Four vertical members, one at each corner, carry the shelves of an equipment cage in a cabinet. They also take the front panels' screws. 4,000 a year, dry room.

Datum: the side of the 442 mm wide opening, the member's outer face (front or rear), and its mid-height.

- Panel screws: M6, 11.5 mm outward from the opening's side. Thirteen panel spaces of 133.35 mm are centred on mid-height, each with two screws 57.15 mm apart. A smaller panel at the top has screws at +889.0 and +933.5, and one at the bottom has its last at -933.5.
- Cabinet posts in front, cable rails behind: M5 or M6 screws, 43.8 mm outward, at 0 and ±800. There is room up to 75 mm outward.
- Shelves with 25 mm side lips are joined along the opening's sides.
- A drawer's safety catch hooks behind an edge 50 mm back from the front face.
- Height available: 1,905 mm.
- Load: a quarter of 340 kg, 834 N.

Strength hardly matters: 834 N on about 185 mm², less a screw hole, is under 5 MPa. What matters is holding every interface in one piece.

An angle does it. A leg 50 mm deep runs back along the opening. It gives the shelves' lips a flat face for spot welds, and its rear edge is the one the drawer's catch needs. A flange 54 mm wide turns outward over the posts and takes both rows of screws.

I mirror the hole pattern about mid-height, so that the same piece, turned over, serves all four corners. The panel holes are 8.7 mm, for clinched M6 nuts, as nobody can reach behind them later. The post holes are 7 mm and leave play for lining up the cage.

The sheet is 2 mm galvanised steel, punched and folded, 1,892 mm long. It needs no paint, so the welds and earth contacts stay clean.

The part in FreeCAD (millimetres):

```python
"""Upright."""

import FreeCAD as App
import Part
from FreeCAD import Vector

WIDTH = 600
FLOOR_GAP = 40
SKIN_T = 1.2
FRAME_T = 2
CLINCH = {4: (5.4, 7.9, 2), 6: (8.7, 11, 4)}  # hole, body and height of a clinch nut, by thread
FRAME_X = WIDTH / 2 - SKIN_T
POST_HOLE = 34
BASE_H = 40
DECK = FLOOR_GAP + BASE_H
U = 44.45
RACK_X = 232.5
BAY = 3 * U
BAY_HOLES, MONITOR_HOLES = (38.1, 95.25), (U / 2, 1.5 * U)
FIRST_BAY = 826
MONITOR_Z = FIRST_BAY + 8 * BAY
CAGE_X = 221
UPRIGHT_LEG = 50
UPRIGHT_FLANGE = 54
CAGE_MID = FIRST_BAY + 1.5 * BAY
CAGE_SCREW_Z = [CAGE_MID + z for z in (-800, 0, 800)]
CAGE_SCREW_X = FRAME_X - POST_HOLE


def row(count, pitch):
    return [pitch * (i - (count - 1) / 2) for i in range(count)]


def edges_at(shape, point):
    return [e for e in shape.Edges if e.CenterOfMass.distanceToPoint(point) < 1e-4]


t, half = FRAME_T, CAGE_MID - DECK
rack = [z + h for z in row(13, BAY) for h in row(2, BAY_HOLES[1] - BAY_HOLES[0])]
rack += [s * (MONITOR_Z - CAGE_MID + h) for s in (-1, 1) for h in MONITOR_HOLES]

profile = [(0, 0), (UPRIGHT_FLANGE, 0), (UPRIGHT_FLANGE, t), (t, t), (t, UPRIGHT_LEG), (0, UPRIGHT_LEG), (0, 0)]
wire = Part.makePolygon([Vector(x, y, -half) for x, y in profile])
result = Part.Face(wire).extrude(Vector(0, 0, 2 * half))
result = result.makeFillet(t, edges_at(result, Vector(t, t, 0)))
result = result.makeFillet(2 * t, edges_at(result, Vector(0, 0, 0)))

holes = [
    Part.makeCylinder(CLINCH[6][0] / 2, t, Vector(RACK_X - CAGE_X, 0, z), Vector(0, 1, 0))
    for z in rack
]
holes += [
    Part.makeCylinder(7 / 2, t, Vector(CAGE_SCREW_X - CAGE_X, 0, z - CAGE_MID), Vector(0, 1, 0))
    for z in CAGE_SCREW_Z
]
result = result.cut(holes)

Part.show(result)
```
